This part grips the titanium post of a bone-anchored arm and carries the whole arm, with up to 70 N m of bending. Heights are from the housing below, on the common axis. The post's head, 14 mm square and 17 high, comes down to 6 mm; its corners have 2.2 mm radii, but 3.4 at (−x, +y). A screw head, Ø12.6 at most, hangs 4 mm below it and meets a Ø14.94 contact block, which an M2.5 × 8 screw locks from −x at 3.9 mm; the block's own O-ring, at −0.5 mm, seals the bore round it. The housing has a Ø17.5 recess, 2 deep, and four M4 bolts at (±6.5, ±11.5) that reach up 8 mm. At 14 mm height a jaw, Ø7.95 with an Ø11.9 shoulder, presses from +x with 2.8 kN, and M4 × 9 ball catches sit on ±y. A ring of 33.3 mm bore, 44 outside, surrounds everything above 2.5 mm, held by an M2 screw at −162°, 19 mm up. Sweat runs down the post; the bolts must stay dry. 25 a year.

The post must not rock, so its head goes into a closed square seat, 14.08 mm wide, whose walls take the bending. On a plain wall, 8.4 mm of flat over 15.5 mm of height see 6 × 70,000 / (8.4 × 15.5²) = 208 MPa at the edge. The jaw presses the post on the plain wall, at −x, and adds 2,800 / (8.4 × 15.5) = 22 MPa, which makes 230 MPa. Aluminium 7075 bears that at a third of steel's weight. In the T6 temper it can crack under lasting load in sweat, so the part is aged on to T73, which still yields only at about 400 MPa.

Nearly everything else is round, so the body is turned from bar: a Ø33 boss for the ring, a Ø44 flange 2.5 mm thick, and a Ø17.44 pilot. The seat is milled, with 2.1 mm corners and one of 3.3 mm, which lets the post in one way only. A 30° lead-in, 1.5 mm high, guides it.

The jaw's hole is Ø8, with a Ø12 counterbore whose cone stops the shoulder. A step outside Ø41 under the flange holds an O-ring that keeps the bolts dry, and a Ø1.5 hole at 2 mm drains the seat. Clear anodising protects the surface.

The part in build123d (millimetres):

```python
"""Clamp body."""

import math
from collections import namedtuple
from build123d import *

CUT = Mode.SUBTRACT
Z = Vector(0, 0, 1)
Bore = namedtuple("Bore", "kind d at along depth blind sink", defaults=(False, 0))  # kind: drill, ream or tap
PITCH = {1.6: 0.35, 2: 0.4, 2.5: 0.45, 3: 0.5, 4: 0.7, 5: 0.8, 6: 1, 10: 1}
EDGE = 0.3  # chamfer on turned edges
CORNER = 2.1  # milled inside corners


def polar(r, angle, z=0):
    return Vector(r * math.cos(math.radians(angle)), r * math.sin(math.radians(angle)), z)


def radial(kind, d, r, angle, z, depth, **more):
    return Bore(kind, d, polar(r, angle, z), polar(-1, angle), depth, **more)


CLAMP_Z = 96
HEAD_Z = 102
HEAD_AF = 14
HEAD_H = 17
KEY_CORNER = 3.4
LEAD_ANGLE = 30
DIMPLE_Z = 8
SEAL_H = 0.8
SCREW_HEAD = 4
SCREW_FLANGE = (12.6, 1)
JAW_PROUD, JAW_PLAY = 0.3, 0.3  # beyond the boss, so that the ring meets the jaw first; and inward, until its shoulder stops it
CLAMP_D = 44
CLAMP_BOSS = 33
CLAMP_FLANGE = 2.5
CLAMP_FLOOR = HEAD_Z - CLAMP_Z
CLAMP_H = CLAMP_FLOOR + HEAD_H
CLAMP_PILOT, PILOT_SEAT, FLANGE_SEAL = 17.5, 2, 41  # an O-ring round the flange keeps water from the bolts and the pilot
SEAT_HALF, LEAD_IN = HEAD_AF / 2 + 0.04, 1.5
CATCH_Z = CLAMP_FLOOR + DIMPLE_Z
JAW_D = 8
JAW_HEAD = 12
JAW_SHOULDER = 6
JAW_L = (CLAMP_BOSS - HEAD_AF) / 2 + JAW_PROUD
KEEPER_ANGLE, KEEPER_Z = -162, 19
CONTACT_D = 15
CONTACT_FACE = CLAMP_FLOOR - SCREW_HEAD
CONTACT_SCREW_Z = 3.9
DRAIN_D = 1.5
CLAMP_BOLTS = [(x, y) for x in (-6.5, 6.5) for y in (-11.5, 11.5)]  # sunk flush in the housing's ceiling
CLAMP_BODY = [(CONTACT_D, 0.1 - PILOT_SEAT, 0.4), (CLAMP_PILOT - 0.06, 0.1 - PILOT_SEAT), (CLAMP_PILOT - 0.06, 0), (FLANGE_SEAL, 0, 0), (FLANGE_SEAL, SEAL_H), (CLAMP_D, SEAL_H, 0.1),
              (CLAMP_D, CLAMP_FLANGE, 0.5), (CLAMP_BOSS, CLAMP_FLANGE), (CLAMP_BOSS, CLAMP_H, 1), (13, CLAMP_H, 0), (13, CLAMP_FLOOR - 0.3, 0), (CONTACT_D, CLAMP_FLOOR - SCREW_FLANGE[1])]
HEAD_SEAT = [*((x * SEAT_HALF, y * SEAT_HALF, CORNER) for x, y in ((-1, -1), (1, -1), (1, 1))), (-SEAT_HALF, SEAT_HALF, KEY_CORNER - 0.1)]  # for the abutment's 14 mm square
CLAMP_BODY_HOLES = [*(Bore("tap", 4, (x, y, 0), Z, 9.5, True) for x, y in CLAMP_BOLTS), radial("tap", 2, CLAMP_BOSS / 2, KEEPER_ANGLE, KEEPER_Z, 5.5, blind=True),
                    *(radial("tap", 4, CLAMP_BOSS / 2, a, CATCH_Z, 10) for a in (90, 270)), radial("tap", 2.5, CLAMP_BOSS / 2, 180, CONTACT_SCREW_Z, 9.5),
                    radial("drill", JAW_HEAD, CLAMP_BOSS / 2, 0, CATCH_Z, JAW_L - JAW_PROUD - JAW_SHOULDER + JAW_PLAY, blind=True),
                    radial("ream", JAW_D, CLAMP_BOSS / 2, 0, CATCH_Z, 10), radial("drill", DRAIN_D, CLAMP_D / 2, 0, CONTACT_FACE, 15)]


def figure(points, plane=Plane.XY):
    """A face through (u, v) or (u, v, corner radius)."""
    spots, ends = [Vector(*p[:2]) for p in points], []
    for k, p in enumerate(spots):
        a, b = (spots[k - 1] - p).normalized(), (spots[(k + 1) % len(spots)] - p).normalized()
        r, half = points[k][2] if len(points[k]) > 2 else 0, math.radians(a.get_angle(b)) / 2
        leg = r / math.tan(half)
        ends.append((p + a * leg, p + (a + b).normalized() * (r / math.sin(half) - r), p + b * leg) if r else (p,))
    edges = []
    for here, there in zip(ends, ends[1:] + ends[:1]):
        if len(here) > 1:
            edges.append(Edge.make_three_point_arc(*here))
        if (there[0] - here[-1]).length > 1e-6:
            edges.append(Edge.make_line(here[-1], there[0]))
    return plane * Face(Wire(edges))


def half_section(outline):
    """The face that a turned outline revolves. Square outer corners are chamfered; a negative third figure is a radius."""
    spots, points = [Vector(p[0] / 2, p[1]) for p in outline], []
    for k, p in enumerate(spots):
        a, b = (spots[k - 1] - p).normalized(), (spots[(k + 1) % len(spots)] - p).normalized()
        size = outline[k][2] if len(outline[k]) > 2 else EDGE * (p.X > 0 and a.cross(b).Z < -0.99)
        points += [tuple(p + way * size)[:2] for way in (a, b)] if size > 0 else [(p.X, p.Y, -size)]
    return figure(points, Plane.XZ)


def pilot(bore):
    """Diameter and full depth of the drill that starts a hole."""
    if bore.kind == "tap":
        return round(bore.d - PITCH[bore.d], 2), bore.depth + 2 * PITCH[bore.d] * bore.blind
    if bore.kind == "ream":
        return round(bore.d - 0.2, 1), bore.depth + 0.6 * bore.blind
    return bore.d, bore.depth


def bores(table):
    """Cuts a table of holes into the piece being built."""
    for bore in table:
        (d, deep), r = pilot(bore), bore.d / 2
        mouth = [(bore.sink / 2 + 0.01, -0.01), (r, bore.sink / 2 - r)] if bore.sink else [(r, -0.01)]
        floor = [(d / 2, bore.depth), (d / 2, deep)] * (d < bore.d) + [(0, deep + 0.3 * d)] if bore.blind else [(0, bore.depth)]
        tool = Solid.revolve(figure([(0, -0.01), *mouth, (r, bore.depth), *floor], Plane.XZ), 360, Axis.Z)
        add(Plane(Vector(bore.at), z_dir=bore.along) * tool, mode=CUT)


with BuildPart() as clamp:
    revolve(half_section(CLAMP_BODY), Axis.Z)
    extrude(figure(HEAD_SEAT, Plane.XY.offset(CLAMP_FLOOR)), HEAD_H, Z, mode=CUT)
    extrude(figure(HEAD_SEAT, Plane.XY.offset(CLAMP_H - LEAD_IN)), LEAD_IN, Z, taper=-LEAD_ANGLE, mode=CUT)
    bores(CLAMP_BODY_HOLES)

result = clamp.part
```
